A crucible and two loose foils sit in the open front of a vacuum furnace. This part keeps them in when the cell is carried or laid down, and comes off at every recharge.

- Datum: front face of the crucible's lip. The mouth is 52.2 mm wide and must stay clear. The foils have a 56 mm bore and need 1.4 mm ahead of the datum.
- Furnace wall: 77 mm bore, 0.25 mm thick, inside a water jacket of 81 mm bore.
- The wall has four notches, 6.4 mm wide and open to the front, at 45, 135, 225 and 315 degrees. From each a track runs sideways, 1.4 to 2.6 mm ahead of the datum, to a pocket 4.4 mm wide centred 15 degrees round.
- Before each pocket a 0.5 mm nib narrows the track, on its front and rear edges in turn.
- Load: about 0.5 N outwards, with the crucible empty.
- Gloved staff turn it with two-pin tongs.
- It sees up to 1,600 °C at 1e-10 mbar, where threads seize.
- 60 a year; no press tools.

The tracks call for a flat sheet that turns and clicks, so this is a ring laser-cut from 0.5 mm tantalum, which stands the heat.

Thickness decides the click. The nibs leave 1.2 − 2 × 0.5 = 0.2 mm that is common to all four tracks, so a 0.5 mm sheet must warp by 0.3 mm to pass. A sheet thicker than 0.7 mm could not get past even one nib.

Four lugs, 4 mm wide, enter the 6.4 mm notches easily and lie in the pockets with 0.2 mm on each side. They reach 39.9 mm radius, which is 1.15 mm beyond the wall's outside and still short of the water jacket.

The disc itself is 76.3 mm across, 0.35 mm clear of the wall all round. Its 58 mm bore stays outside both the mouth and the foils' 56 mm edge. Two 2 mm holes, 68 mm apart, take the pins of the tongs.

The part in CadQuery (millimetres):

```python
"""Retainer, drawn as it enters the notches, 15 degrees short of its pockets.

z = 0 is its rear face, 1.4 mm ahead of the front face of the crucible's lip; +z points out of the furnace.
"""

import cadquery as cq

EDGE = 0.5
ROD_ANGLES = (45, 135, 225, 315)
PLATE_D = 76.8
SHEET = 0.5
LUG_R = 39.9
RETAINER_BORE = 58
RETAINER_LUG_W = 4
TONGS_HOLE = 2
TONGS_R = 34

retainer = cq.Workplane("XY").circle((PLATE_D - EDGE) / 2).extrude(SHEET)

lug = cq.Workplane("XY").box(
    LUG_R, RETAINER_LUG_W, SHEET, centered=(False, True, False)
)
for angle in ROD_ANGLES:
    retainer = retainer.union(lug.rotate((0, 0, 0), (0, 0, 1), angle))

retainer = (
    retainer.faces(">Z")
    .workplane(origin=(0, 0, 0))
    .hole(RETAINER_BORE)
    .pushPoints([(TONGS_R, 0), (-TONGS_R, 0)])
    .hole(TONGS_HOLE)
)

result = retainer
```
